In a robot's upper arm, a small servo turns the forearm about an upright axis. The shaft below it already runs in its own two bearings. This part only keeps the servo's case from turning. Heights are from the servo's upper face, in mm.

- That face has a centring spigot, 20 across and 2 high, four M3 threads on a 36 circle, and a 2.5 pin 18 from the axis, on the side away from the link.
- A cable leaves through the servo's 10 mm bore.
- The arm's link is a flat aluminium plate. Its face is 24 from the axis, with M4 threads at heights 19 and 37, in line with the axis. Its edges are 16 from that line on one side and 20 on the other.
- The servo's clutch slips at 8.5 N·m.
- The servo is already bolted to the shaft, and must not be forced sideways.
- 200 a year.

Since the bearings fix the shaft, a second tight seat at the servo's other end would fight them. So the holes have play: 21 mm for the 20 mm spigot, 3.8 mm for the M3 screws and 3.0 mm for the pin. The servo finds its own centre, and the screws are tightened last.

The form is an L of 4 mm S355, 38 mm wide, with one bend, zinc-plated. One leg lies on the servo, the other on the link with two M4 screws. Two of the M3 holes start only 1.4 mm from the bend, which would pull them out of round if they were cut in the flat. So these two are drilled after bending and before plating, through a jig that is set on the other two. The drill comes from the servo's side, since on the other side the upright leg stands only 7 mm from their centres.

- At 8.5 N·m the pin takes at most 8.5 / 0.018 = 472 N.
- The upright leg is twisted: 8,500 / (38 × 4² / 3) = 42 MPa, well inside the steel.
- The screws stand in one line, so the leg bears on the link's edge, which is only 16 mm from them on the nearer side. Each screw pulls at most 8,500 / 16 / 2 = 266 N.

The 21 mm hole also lets the cable out.

CAD program (CadQuery, mm):

```python
"""Swivel bracket. The servo's torque arm. Its holes let the servo centre itself on the shaft, and the servo's pin clocks the case.

It is drawn where it sits in the robot: the servo's axis is at x = 290, y = 0, its upper face at z = 1062, and the link lies toward +y.
"""

import cadquery as cq

ELBOW_X, ELBOW_Z = 290, 948  # where swivel and elbow cross
YOKE_HALF = 50
FORK_RISE = 34
BIG, SMALL = (62, 60, 34, 14, 4, 24, 48, 3.5), (46, 40, 28, 7, 3, 22, 36, 2.5)
CASE_PILOT = 20
UPPER_Y = BIG[1] + BIG[3] - YOKE_HALF
SWIVEL_Z = ELBOW_Z + FORK_RISE
SWIVEL_L = 33
SWIVEL_TOP = SWIVEL_Z + SWIVEL_L + SMALL[1] + SMALL[3]
SWIVEL_T = 4
SWIVEL_SCREWS = (1081, 1099)
CLEAR = {3: 3.4, 4: 4.5, 5: 5.5, 6: 6.6, 8: 9}
BEND = 4  # inside radius

servo_face = cq.Workplane("XY", origin=(ELBOW_X, 0, SWIVEL_TOP))
link_face = cq.Workplane("XZ", origin=(ELBOW_X, 0, 0))

result = (
    cq.Workplane("YZ", origin=(ELBOW_X - 19, 0, 0))
    .polyline([
        (-25, SWIVEL_TOP),
        (UPPER_Y, SWIVEL_TOP),
        (UPPER_Y, SWIVEL_SCREWS[1] + 8),
        (UPPER_Y - SWIVEL_T, SWIVEL_SCREWS[1] + 8),
        (UPPER_Y - SWIVEL_T, SWIVEL_TOP + SWIVEL_T),
        (-25, SWIVEL_TOP + SWIVEL_T),
    ])
    .close()
    .extrude(38)
    .edges("|X and >Y and <Z")
    .fillet(BEND + SWIVEL_T)
    .edges(cq.selectors.NearestToPointSelector((ELBOW_X, UPPER_Y - SWIVEL_T, SWIVEL_TOP + SWIVEL_T)))
    .fillet(BEND)
    # the two next to the bend are drilled after bending, from the servo's side
    .copyWorkplane(servo_face)
    .polarArray(SMALL[6] / 2, 45, 360, 4)
    .circle(3.8 / 2)
    .cutThruAll()
    .copyWorkplane(servo_face)
    .circle((CASE_PILOT + 1) / 2)
    .cutThruAll()
    .copyWorkplane(servo_face)
    .pushPoints([(0, -SMALL[6] / 2)])
    .circle((SMALL[7] + 0.5) / 2)
    .cutThruAll()
    .copyWorkplane(link_face)
    .pushPoints([(0, z) for z in SWIVEL_SCREWS])
    .circle(CLEAR[4] / 2)
    .cutThruAll()
)
```
